Closes a robot joint's motor and carries its rear bearing, brake pin and electronics. Heights run rearward from the housing's seat; angles from its side port, counterclockwise seen from the rear.
- Housing: 85 mm bore; four M4 threads at radius 48 mm, at 45°, 135°, 225° and 315°; a 3 mm dowel there at 180°, 3 mm proud.
- Bearing 42 mm outside, −8 to −1 mm, thrust both ways.
- Motor winding ends at −5 mm, from radius 27 mm outward. The rotor inside it, radius 25.5 mm, ends at −9 mm.
- Brake clutch, radius 21 mm, turns behind the bearing, from 1.5 mm on; its hub, radius 16 mm, starts at −1 mm. Its star, radius 28 mm, turns at 8.5 mm.
- Pin bush 8 x 8 mm, radius 28 mm, 180°, top at 8 mm; blows to 2.3 kN (estimate).
- Electronics plate at 13 mm, radius 55 mm: 3 mm dowels at ±90° and M3 studs at 0°, 120°, 240°, all at radius 51 mm. Its heat must reach the housing.
- Wire ways outside radius 48 mm: 19 mm at 22°, 11 mm at −23°.
- 900 a year.

One piece has to align the bearing, stand the brake's blows and conduct heat, so I turn it from solid 6061 as a deep cup.

An 85 mm pilot fits the housing closely and centres the bearing. The bearing is bonded in, because aluminium that warms would loosen a press fit, and a 1.5 mm lip stands behind it. The front face stays 1.2 mm off the winding; the collar round the bearing clears winding and rotor by 1 mm.

The floor is 11.8 mm thick round the brake. It takes the bush's full 8 mm and leaves 3.8 mm beneath, with a 1.5 mm vent. Bush and dowel seats are reamed 0.02 mm under size, so they stay tight when warm.

The 13 mm high rim carries the electronics plate and leads its heat to the housing. The M4 heads sink 8 mm into it, onto 5 mm of metal. Two notches let the wires by. The clocking dowel's pocket has 0.1 mm of play, since the pilot does the centring.

CAD program (CadQuery, mm):

```python
"""Large rear plate. z runs rearward, and the housing's seat lies at z = 25; x points to the side port."""

import math
import cadquery as cq

m = 4
sleeve_end = 25  # cored housing
stator, air_gap, stack, winding = 42.5, 26, (-15, 5), 5  # motor
bearing, lip = ("6806", 30, 42, 7), 18.5  # motor shaft
plate, plate_circle, recess, disc, notch = 5, 48, 42, 55, 48  # rear plate
notches = dict(port=19, motor=11)
star_face, brake_ring, pin_circle = 33.5, 21, 28  # brake
pillar_circle, pillar_m, pillars = 51, 3, ((5, 8), (24, 5))  # rear stack
CLOSE_BOND = 0.01
TRUE_FIT = 0.004  # on the radius, H6/h5: the pilots of reducer, output flange and rear plate, which with the bonds keep wave generator and cable tube within 0.02 of the gear's axis
LEAD = 0.5  # lead-in chamfer
DOWEL, DOWEL_LENGTH, DOWEL_PROUD = 3, 8, 3
DRIVE_FIT = 0.02  # on the diameter: the H7 seat of a dowel or bush that only its fit keeps in is so much under size, and stays tight when warm
WINDING_GAP = 1.2  # from the end turns to the rear plate
SUPPORT = 3
STAR = 1.5
STAR_GAP = 0.5
LINING, HUB_FLANGE, HUB_NOSE = 0.5, 1.7, 1.3
BUSH, BUSH_LENGTH, VENT = 8, 8, 1.5  # drill bush DIN 179 A, in which the pin runs dry, and the vent under it
BUSH_SEAT = BUSH - DRIVE_FIT
CODE_RING = 2  # output code ring: height of its track
PLUG_ANGLES = dict(port=22, motor=-23)  # seen from the cap, from the port
NOTCH_CORNER = 2.5
BRAKE_ANGLE = 180
PILLAR_ANGLES = (0, 120, 240)
PLATE_ANGLES, SUPPORT_DOWEL_ANGLES = (45, 135, 225, 315), (90, 270)

web = winding - stack[0] + WINDING_GAP  # rear plate's face over the winding
rear_bearing = 2 - stack[0]
hub_foot = rear_bearing + bearing[3]
well_floor = hub_foot + 1.5
bush_top = star_face - STAR_GAP
hub_flange = star_face + STAR + LINING
hub_end = hub_flange + HUB_FLANGE + HUB_NOSE
code_face = hub_end + CODE_RING
deck = code_face + 0.5  # top of the support plate
support = deck - SUPPORT
PITCH = {2: 0.4, 2.5: 0.45, 3: 0.5, 4: 0.7, 6: 1, 8: 1.25}
CLEARANCE = {2: 2.4, 2.5: 2.9, 3: 3.4, 4: 4.5, 8: 9}
HEAD = {2: 3.8, 2.5: 4.5, 3: 5.5, 4: 7, 8: 13}  # ISO 4762
POINT = math.tan(math.radians(31))  # a 118 degree drill's point, over its radius


def chamfered(points):
    """Corners (r, z), or (r, z, chamfer), as plain corners."""
    plain = []
    for k, p in enumerate(points):
        here = cq.Vector(p[0], p[1])
        sides = (points[k - 1], points[(k + 1) % len(points)]) if len(p) > 2 else ()
        plain += [here + (cq.Vector(q[0], q[1]) - here).normalized() * p[2] for q in sides] or [here]
    return [(round(p.x, 4), round(p.y, 4)) for p in plain]


def turned(points):
    """A turned piece from its half section (r, z)."""
    return cq.Workplane("XZ").polyline(points).close().revolve(360, (0, 0, 0), (0, 1, 0))


def drill(places, d, depth):
    """Cutters for blind holes with a drill's point, down from the places' workplane."""
    r = d / 2
    cutter = turned([(0, 0.5), (r, 0.5), (r, -depth), (0, -depth - r * POINT)]).val()
    return places.eachpoint(lambda loc: cutter.moved(loc), True)


def rear_plate_outline():
    """A cup: its floor holds the rear bearing and the brake's bush, and its rim carries the electronics plate and leads that plate's heat to the housing."""
    seat, pilot, floor, well = bearing[2] / 2 + CLOSE_BOND, stator - TRUE_FIT, well_floor, brake_ring + 0.7
    return [(seat, rear_bearing, LEAD), (air_gap, rear_bearing, 0.3), (air_gap, web), (pilot, web, LEAD), (pilot, sleeve_end), (disc, sleeve_end, 0.3),
            (disc, support, 0.3), (recess, support, 0.3), (recess, bush_top), (well, bush_top, 0.3), (well, floor), (lip, floor), (lip, hub_foot), (seat, hub_foot)]


part = turned(chamfered(rear_plate_outline()))

# The wires' ways through the rim; the port's lets a harness pass with its plug on
for name in ("port", "motor"):
    way = (
        cq.Workplane("XY")
        .center(notch + 10, 0)
        .rect(20, notches[name])
        .extrude(support)
        .edges("|Z")
        .fillet(NOTCH_CORNER)
        .rotate((0, 0, 0), (0, 0, 1), PLUG_ANGLES[name])
    )
    part = part.cut(way)

# Seat of the brake's bush, and its vent
part = (
    part.copyWorkplane(cq.Workplane("XY", origin=(0, 0, bush_top)))
    .polarArray(pin_circle, BRAKE_ANGLE, 360, 1)
    .cboreHole(VENT, BUSH_SEAT, BUSH_LENGTH)
)

# Screws to the housing
top = cq.Workplane("XY", origin=(0, 0, support))
rim = support - sleeve_end
part = (
    part.copyWorkplane(top)
    .polarArray(plate_circle, PLATE_ANGLES[0], 360, len(PLATE_ANGLES))
    .cboreHole(CLEARANCE[m], HEAD[m] + 0.5, rim - plate)
)

# Dowels of the support plate
dowels = top.polarArray(pillar_circle, SUPPORT_DOWEL_ANGLES[0], 360, len(SUPPORT_DOWEL_ANGLES))
part = part.cut(drill(dowels, DOWEL - DRIVE_FIT, DOWEL_LENGTH - DOWEL_PROUD + 1))

# Threads for the pillars, and their core holes
thread = pillars[0][1] - SUPPORT + 1
part = (
    part.copyWorkplane(top)
    .polarArray(pillar_circle, PILLAR_ANGLES[0], 360, len(PILLAR_ANGLES))
    .hole(pillar_m, thread)
)
cores = top.polarArray(pillar_circle, PILLAR_ANGLES[0], 360, len(PILLAR_ANGLES))
part = part.cut(drill(cores, pillar_m - PITCH[pillar_m], thread + 2 * PITCH[pillar_m]))

# Pocket for the housing's dowel, from below
under = cq.Workplane(cq.Plane(origin=(0, 0, sleeve_end), xDir=(1, 0, 0), normal=(0, 0, -1)))
pocket = under.polarArray(plate_circle, BRAKE_ANGLE, 360, 1)
part = part.cut(drill(pocket, DOWEL + 0.1, DOWEL_PROUD + 0.2))

result = part
```
